The front axle of a hand wagon swivels on this upright pin. Taking the underside of its support plate as datum, the plate is 6 mm thick with a 20.2 mm hole, and a cross strip's underside, to which the pin's top is fixed, is 60 mm up. Below, a thrust washer and two plastic bushes of 20.1 mm bore, one at each end of a sleeve, span the first 56.5 mm; a 4 mm cotter pin through a retaining collar sits 64 mm down. One lifted front wheel bends the pin with 152 Nm at the plate. Grease, sand and rain are normal. Production is 10,000 a year.

Bright bar of 20 mm in S355 already has the size and surface that the bushes need, so the journal is not turned. At the plate the stress is 152,000 / 785 = 193 MPa. The steel also welds readily into the plate.

The journal continues 6 mm above the plate, so the weld sits on the full diameter. A 10 mm radius then blends it into a 16 mm shank, which avoids a sharp step beside the weld. Bending falls towards the strip: where the shank begins it is at most 152 × 42 / 57 = 112 Nm, or 279 MPa, below the yield of 345 that S355 has over 16 mm thick.

The pin is 131 mm long. Its lower end has a 1 mm chamfer to lead it into the bushes, and a 4 mm cross hole 7 mm from the tip. The journal is masked when the rest is powder coated. That leaves it bare, and rain would rust it and roughen the bushes, so the whole journal is coated with water-resistant grease before it goes into them. They wipe some of it off on the way in, so the sleeve between them is packed with the same grease. Both are greased again whenever the steering turns stiffly.

The model, in OpenSCAD:

```openscad
/*
Kingpin, upright, with its lower tip at z = 0 and the support plate's underside at z = 71.

V_Z, STRIP_Z, SLEEVE_Z and COTTER_Z are heights above the ground.
*/

$fn = 96;

HEAVY_T = 6;  // the support plate's thickness
V_Z = 166;
STRIP_Z = 226;
KINGPIN_D = 16;
JOURNAL_D = 20;  // masked from the powder coat, and greased at assembly
// the journal rises through the support plate's weld and blends into the shank
WELD_LAND = 6;
NECK_R = 10;
KINGPIN_CHAMFER = 1;
NECK_L = sqrt(pow(NECK_R, 2) - pow(NECK_R - (JOURNAL_D - KINGPIN_D) / 2, 2));
SHANK_L = STRIP_Z - V_Z - HEAVY_T - WELD_LAND - NECK_L;
SLEEVE_L = 52;
BUSH_LIP = 1.5;
SHIM_T = 1.5;
SLEEVE_Z = V_Z - SHIM_T - BUSH_LIP - SLEEVE_L;
COLLAR_L = 12;
COTTER_HOLE = 4;
LIFT_PLAY = 1.5;
COTTER_Z = SLEEVE_Z - BUSH_LIP - LIFT_PLAY - COLLAR_L / 2;
KINGPIN_TIP = 7;
KINGPIN_L = STRIP_Z - COTTER_Z + KINGPIN_TIP;

shank = KINGPIN_D / 2;
journal = JOURNAL_D / 2;
neck = KINGPIN_L - SHANK_L;
neck_angle = asin(NECK_L / NECK_R);
neck_steps = 12;

module pin() {
    rotate_extrude()
        polygon(concat(
            [[0, 0], [0, KINGPIN_L], [shank, KINGPIN_L]],
            [for (i = [0 : neck_steps - 1])
                let (a = neck_angle * i / neck_steps)
                [shank + NECK_R * (1 - cos(a)), neck - NECK_R * sin(a)]],
            [
                [journal, neck - NECK_L],
                [journal, KINGPIN_CHAMFER],
                [journal - KINGPIN_CHAMFER, 0]
            ]
        ));
}

module cotter_hole() {
    translate([0, 0, KINGPIN_TIP])
        rotate([0, 90, 0])
            cylinder(d = COTTER_HOLE, h = 2 * JOURNAL_D, center = true);
}

difference() {
    pin();
    cotter_hole();
}
```
